Cables go up the middle of our robot's swing joint through a fixed steel sleeve, and I want nothing sharp or hard for them to rub on. Heights are from the base's mounting face. The sleeve has a 72 mm bore and runs from 104 to 350 mm. Below it the harness first passes an 84 mm hole in a cast deck, whose rough underside is at 78 mm. The harness is 31 mm thick and twists half a turn each way, all day. A lip seal is threaded over the sleeve's top end, which is 75.5 mm across there, so stay inside that. A bought brush will close the top of whatever bore you choose. 400 a year.

The harness rubs as it twists, so the surface should be slippery and soft against cable jackets. Acetal is both, and it turns cleanly from tube stock.

The liner runs from 76 to 356 mm, so it covers the sleeve and also the rough edge of the deck below. Its 64 mm bore is twice the harness's thickness and leaves a wall of nearly 4 mm, stiff enough to machine at 280 mm long. Both mouths have a 2.5 mm chamfer, because that is where a moving cable bends over an edge.

For most of its length it is 71.7 mm across and slides in freely. Only the top 30 mm, at 72.2 mm, is a press fit, so it goes home by hand until the last stretch. A collar 6 mm high rests on the sleeve's end and stops it dropping. At 75 mm across, the collar lets the lip seal pass.

The model, in build123d:

```python
"""Sleeve liner."""

import math
from build123d import *

def polar(r, angle, centre=(0, 0)):
    return centre[0] + r * math.cos(math.radians(angle)), centre[1] + r * math.sin(math.radians(angle))


def spot(axis, level, u=0, v=0):
    return Vector({"x": (level, u, v), "y": (u, level, v), "z": (u, v, level)}[axis])


LEAD_IN = 0.5
SPOT_FACE = 2
DECK_BOTTOM = 80
SLEEVE_BORE = 72
LINER_BORE, LINER_COLLAR = 64, 6  # a plastic tube keeps the harness off the sleeve and the deck
DOME_TOP = 350


def figure(corners):
    with BuildSketch() as sketch:
        with BuildLine():
            Polyline(*[corner[:2] for corner in corners], close=True)
        make_face()
        for u, v, *radius in corners:
            if any(radius):
                fillet(sketch.vertices().sort_by_distance((u, v, 0))[0], radius[0])
    return sketch.sketch


def turned(profile, axis="z", at=(0, 0), mode=Mode.ADD):
    """A profile of (radius, level) revolved about the axis through at."""
    origin, way = spot(axis, 0, *at), spot(axis, 1)
    outward = spot(axis, 0, *polar(1, 93))
    revolve(Plane(origin, x_dir=outward, z_dir=outward.cross(way)) * figure(profile), Axis(origin, way), mode=mode)


def stepped(start, *steps, inside=False, lead_in=LEAD_IN):
    """The line of (radius, level) along steps of (diameter, end level), with every free corner chamfered."""
    sign, line = -1 if inside else 1, []
    for k, (d, end) in enumerate(steps):
        free = [d > 0 and (not 0 <= j < len(steps) or sign * (d - steps[j][0]) > 2 * lead_in) for j in (k - 1, k + 1)]
        line += [(d / 2 - sign * lead_in, start), (d / 2, start + lead_in)] if free[0] else [(d / 2, start)]
        line += [(d / 2, end - lead_in), (d / 2 - sign * lead_in, end)] if free[1] else [(d / 2, end)]
        start = end
    return line


def round_piece(outside, inside=None, axis="z"):
    turned(outside + (inside or [(0, outside[0][1]), (0, outside[-1][1])])[::-1], axis)


LINER_FOOT, LINER_TOP = DECK_BOTTOM - 2 * SPOT_FACE, DOME_TOP + LINER_COLLAR
LINER = (stepped(LINER_FOOT, (SLEEVE_BORE - 0.3, DOME_TOP - 30), (SLEEVE_BORE + 0.2, DOME_TOP), (SLEEVE_BORE + 3, LINER_TOP)), stepped(LINER_FOOT, (LINER_BORE, LINER_TOP), inside=True, lead_in=2.5))
lines = LINER

with BuildPart() as piece:
    round_piece(*lines)

result = piece.part
```
